Two bronze pawls share one fixed pivot, held to a bracket by a single screw. This part is that pivot.

- Each pawl is 4.65 mm wide with a 3.5 mm bore. They sit side by side against the bracket and must turn freely when the screw is tight.
- The outer pawl has a recess round its bore, 5.1 mm across and 0.7 deep, on the screw's side.
- Screw: M2 × 12, slotted cheese head 3.8 across and 1.3 high, threaded into the bracket's 2 mm plate.
- Loads are only those of two light springs.
- Greased once at assembly; 200 a year.

The screw has to clamp something other than the pawls. The sleeve is therefore longer than they are and bears on the bracket. Under its flange it measures 8.9 mm. The pawls take 2 × 4.65 − 0.7 = 8.6 mm, which leaves 0.3 mm of end play.

The body is 3.46 mm across for 0.04 mm of running clearance, with a 2.1 mm bore for the screw. That leaves a wall of 0.68 mm, enough for light springs.

The flange keeps the pawls on. At 4.9 mm it fits inside the 5.1 mm recess, and 0.6 mm of its 1.2 mm thickness stands outside. Its face is hollowed 0.7 mm deep and 3.9 mm wide, so the screw's head sits centred and partly sunk.

Stainless 303 turns cleanly from bar. Body and bore are made in one chucking, and the flange is faced and hollowed in a second.

The part in build123d (millimetres):

```python
"""Pawl sleeve."""

from build123d import *

EDGE = 0.3
SEAT_EDGE = 0.1
RUN = 0.04
END_PLAY, ROOT_R = 0.1, 0.5  # the radius is for inside corners that are hardened
PAWL_BORE = 3.5
PAWL_L = 4.65
SLEEVE_BORE, SLEEVE_FLANGE_D, SLEEVE_FLANGE_T, SLEEVE_CUP_D, SLEEVE_CUP = 2.1, 4.9, 1.2, 3.9, 0.7  # the flange is a cup round the screw's head
PAWL_SEAT = 0.7
SLEEVE_L = SLEEVE_FLANGE_T - PAWL_SEAT + 2 * PAWL_L + 3 * END_PLAY
SLEEVE_STEPS = [(SLEEVE_FLANGE_D, SLEEVE_FLANGE_T), (PAWL_BORE - RUN, SLEEVE_L - SLEEVE_FLANGE_T)]


def rounded(*corners):
    """A polygon through corners (x, y), or (x, y, radius) where it is rounded."""
    with BuildSketch() as face:
        Polygon(*[corner[:2] for corner in corners], align=None)
        for x, y, radius in (corner for corner in corners if len(corner) == 3):
            fillet(face.vertices().sort_by_distance((x, y, 0))[0], radius)
    return face.sketch


def stepped(steps, edge=EDGE, start=0, blended=(), shoulders=None):
    """The outline (radius, z) of a row of steps (diameter, length): outer corners chamfered, the inner ones of the blended steps rounded.

    shoulders gives the far end of a step a chamfer of its own.
    """
    points, z = [], start
    radii = [0, *(d / 2 for d, _ in steps), 0]
    for n, (before, (d, length), after) in enumerate(zip(radii, steps, radii[2:])):
        r, root = d / 2, [ROOT_R] * (n in blended)
        first, last = (min(edge, length / 3, (r - other) * 0.6) for other in (before, after))
        last = (shoulders or {}).get(n, last)
        points += [(r - first, z), (r, z + first)] if first > 0.05 else [(r, z, *root)]
        z += length
        points += [(r, z - last), (r - last, z)] if last > 0.05 else [(r, z, *root)]
    return points


def half_section(outline, bore=0, edge=EDGE):
    """What is revolved about Z: an outline (radius, z) and a chamfered bore."""
    low, high, r = outline[0][1], outline[-1][1], bore / 2
    inside = [(r + edge, high), (r, high - edge), (r, low + edge), (r + edge, low)] if bore and edge else [(r, high), (r, low)]
    with BuildSketch(Plane.XZ) as face:
        add(rounded(*outline, *inside))
    return face.sketch


def down(z, *points):
    return Locations(*[Location((*point, z), (180, 0, 0)) for point in points])


with BuildPart() as sleeve:
    revolve(half_section(stepped(SLEEVE_STEPS, SEAT_EDGE), SLEEVE_BORE, 0), Axis.Z)
    with down(0, (0, 0)):
        Hole(SLEEVE_CUP_D / 2, SLEEVE_CUP)

result = sleeve.part
```
